- Guides the sliding rod where it leaves the sleeve of a hexapod leg.
- Rod: ground stainless steel, 15.94 h6. It slides ±26 mm at up to 2.7 mm/s and twists slowly by up to 60° either way.
- Sleeve: aluminium, with a 19 H7 pocket entered from inside. The pocket is 30.5 mm deep and ends at a lip with a 16.6 mm hole.
- Datum: the lip's inner face. The bush sits against it.
- Side load: about 10 N, from friction in the joints. The screw takes the thrust.
- Up to 0.1 mm of play does no harm, but the rod must never bind.
- No grease may reach the clean room outside.
- 720 a year.

With 10 N on it, the bush needs a good sliding pair more than strength. Phosphor bronze on ground stainless steel runs with little or no grease. A bush is a plain ring, turned from bar.

It is 14 mm long, so the pressure is 10 N / (16 × 14 mm) = 0.04 MPa.

The outside is 19.05 h7, which grips the 19 H7 pocket by 0.008 to 0.05 mm and needs no other fastening. An 0.8 mm chamfer at each end starts it straight, whichever way round it goes in.

The bore is 16 H7, 0.06 to 0.09 mm over the rod. Pressing the bush in may close it by up to 0.03 mm, so at least 0.03 mm of play remains and the rod stays free. The bore's edges are broken by 0.3 mm, so they do not scrape the rod.

The part in CadQuery (millimetres):

```python
"""Guide bush."""

import cadquery as cq

EDGE = 0.3  # broken edges
BUSH_D = 19
BUSH_L = 14
BUSH_TIGHT = 0.05
ROD_D = 16

result = (
    cq.Workplane("XY")
    .circle((BUSH_D + BUSH_TIGHT) / 2)
    .circle(ROD_D / 2)
    .extrude(BUSH_L)
    .faces("|Z")
    .edges(cq.selectors.RadiusNthSelector(-1))
    .chamfer(0.8)
    .faces("|Z")
    .edges(cq.selectors.RadiusNthSelector(0))
    .chamfer(EDGE)
)
```
